This part crosses the brake disc of a parked motorcycle and stops the wheel. It also closes the lock's key barrel from below. Datum: the barrel's lower end on the common axis, locked; z up.

- Barrel seat: 16 mm across, z = 0 to 11.
- Body holes: 6.5 mm across, from z = -12.4 to -16.6 and from -23.2 down to a floor at -29.4. The disc's slot lies between them.
- It rises 12 mm to open and must then clear the slot. It may go 0.5 mm lower than locked.
- A latch bolt, 9.5 mm wide and 4 mm thick, slides across the top under a flat core at z = 11.
- Two 2.5 mm dowels enter from opposite sides at z = 3.4, 50 degrees from the bolt's line, and end 2.2 mm from the axis.
- A 12 mm coil spring pushes up at z = 0.
- 1,500 N sideways at mid-slot; hacksaws; rain.
- Skin 55 HRC or more. 100,000 a year.

A hacksaw asks for a hard skin and a jolting wheel for a tough core, so I take case-hardening steel 16MnCr5, specified at 58 HRC. The hardness must be measured on the first batches, as it is not yet proven for this quench.

The shank is 6.4 mm across and 28 mm long. Locked, it stands 4.8 mm in the lower hole; raised 12 mm, it clears the slot by 0.6 mm. The load gives 1,500 x 11.1 / 4 = 4,160 N mm, or 162 MPa.

Wire 11 mm thick is extruded down to the shank and headed to a 15.8 x 11 mm head, with a 0.5 mm radius beneath. Wire of the shank's own size would buckle, as the head would take 67 mm of it, over ten diameters. A slot 9.7 mm wide and 4.2 mm deep guides the bolt. The dowel holes are 2.6 mm and blind, so a dowel can bottom in them. They lie midway between slot and underside, with 2.1 mm of steel on each side. The shank is ground after hardening, then nickel plated. A 1 mm radius at the tip helps it find the lower hole.

CAD program (FreeCAD, mm):

```python
"""Locking pin."""

import FreeCAD as App
import Part
from FreeCAD import Vector

PIN_HOLE_D = 6.5
SEAT_D = 16
SEAT_H = 11
PIN_D, PIN_L, HEAD_D = PIN_HOLE_D - 0.1, 28, SEAT_D - 0.2
STUD_D = 2.5
STUD_UP = 3.4
STUD_TIP = 2.2
HEAD_HOLE_D = STUD_D + 0.1
HEAD_HOLE_END = STUD_TIP + 0.15
BOLT_W = 9.5
BOLT_T = 4
BOLT_TURN = -40  # the bolt slides along y here, and the dowel holes are turned 40 degrees from x
BOLT_SLOT_W, BOLT_SLOT_H = BOLT_W + 0.2, BOLT_T + 0.2

pin = Part.makeCylinder(PIN_D / 2, PIN_L, Vector(0, 0, -PIN_L))
pin = pin.fuse(Part.makeCylinder(HEAD_D / 2, SEAT_H)).removeSplitter()  # its head closes the barrel
circles = [e for e in pin.Edges if isinstance(e.Curve, Part.Circle)]
pin = pin.makeFillet(0.5, [e for e in circles if e.Curve.Center.z > -PIN_L / 2])
tip_edges = [
    e for e in pin.Edges
    if isinstance(e.Curve, Part.Circle) and abs(e.Curve.Center.z + PIN_L) < 1e-4
]
pin = pin.makeFillet(1, tip_edges)

# the bolt's guide
pin = pin.cut(
    Part.makeBox(
        BOLT_SLOT_W, SEAT_D, BOLT_SLOT_H,
        Vector(-BOLT_SLOT_W / 2, -SEAT_D / 2, SEAT_H - BOLT_SLOT_H),
    )
)

# blind holes for the two dowels
X = Vector(1, 0, 0)
tip_l = 0.3 * HEAD_HOLE_D
head_hole = Part.makeCylinder(HEAD_HOLE_D / 2, HEAD_D, Vector(HEAD_HOLE_END, 0, STUD_UP), X)
head_hole = head_hole.fuse(
    Part.makeCone(0, HEAD_HOLE_D / 2, tip_l, Vector(HEAD_HOLE_END - tip_l, 0, STUD_UP), X)
)
for angle in (-BOLT_TURN, 180 - BOLT_TURN):
    pin = pin.cut(head_hole.rotated(Vector(0, 0, 0), Vector(0, 0, 1), angle))

result = pin
Part.show(result)
```
